All poles of a four-pole breaker have equal cases, so the breaker's two outermost side walls have a window that only the inner ones need, for the bar that trips the poles together. Each of these windows, an oval of 10.4 x 6 mm with straight sides through a 1.4 mm wall of glass-filled PA6, has to be shut for good once the bar is in; the bar, about 1 g, ends 0.5 mm short of the wall's inner face and must stay in place. An end stop lies flat against the outside, live parts are behind the opening, and 18,000 are needed a year.

Nothing may stand out on either face, so the plug is as thick as the wall: 1.4 mm. That leaves the bar its 0.5 mm of end play and the end stop a flat side, provided that the weld's surplus stays within the wall too.

A clip would need room behind the wall, which the bar's end takes up. The plug is welded in by ultrasound instead, and for that it is moulded in the same glass-filled, flame-retardant nylon as the case, which melts together with it.

Its outline is 10.6 x 6.2 mm, 0.1 mm larger than the window all round. This surplus melts as the plug is driven in and makes a seam along the whole edge. A 0.5 mm chamfer reduces each end to 9.6 x 5.2 mm, so the plug first drops 0.4 mm into the window and centres itself on the chamfer before the weld begins.

The chamfers also keep both faces flat. With just a 0.2 mm chamfer at the inner end, the surplus would be 0.125 mm2 in section all round and the gap only 0.005 mm2, and the rest would come out as a bead under the end stop or toward the bar. With 0.5 mm at both ends only 0.05 mm2 melts, either groove has room for 0.08 mm2, and the seam is still 0.6 mm high.

The part in OpenSCAD (millimetres):

```openscad
// Side plug. Shuts the trip bar in. Its oversize melts into a shear weld.

$fn = 96;

PITCH = 17.8;
CASE_INSIDE = 7.5;
SIDE_WINDOW = [10.4, 6];

grow = 0.2;
chamfer = 0.5;  // at both ends, as room for the melt

module plug() {
    length = SIDE_WINDOW[0] + grow;
    width = SIDE_WINDOW[1] + grow;
    height = PITCH / 2 - CASE_INSIDE;

    hull()
        for (side = [-1, 1])
            translate([side * (length - width) / 2, 0, 0]) {
                translate([0, 0, chamfer])
                    cylinder(h = height - 2 * chamfer, d = width);
                cylinder(h = height, d = width - 2 * chamfer);
            }
}

plug();
```
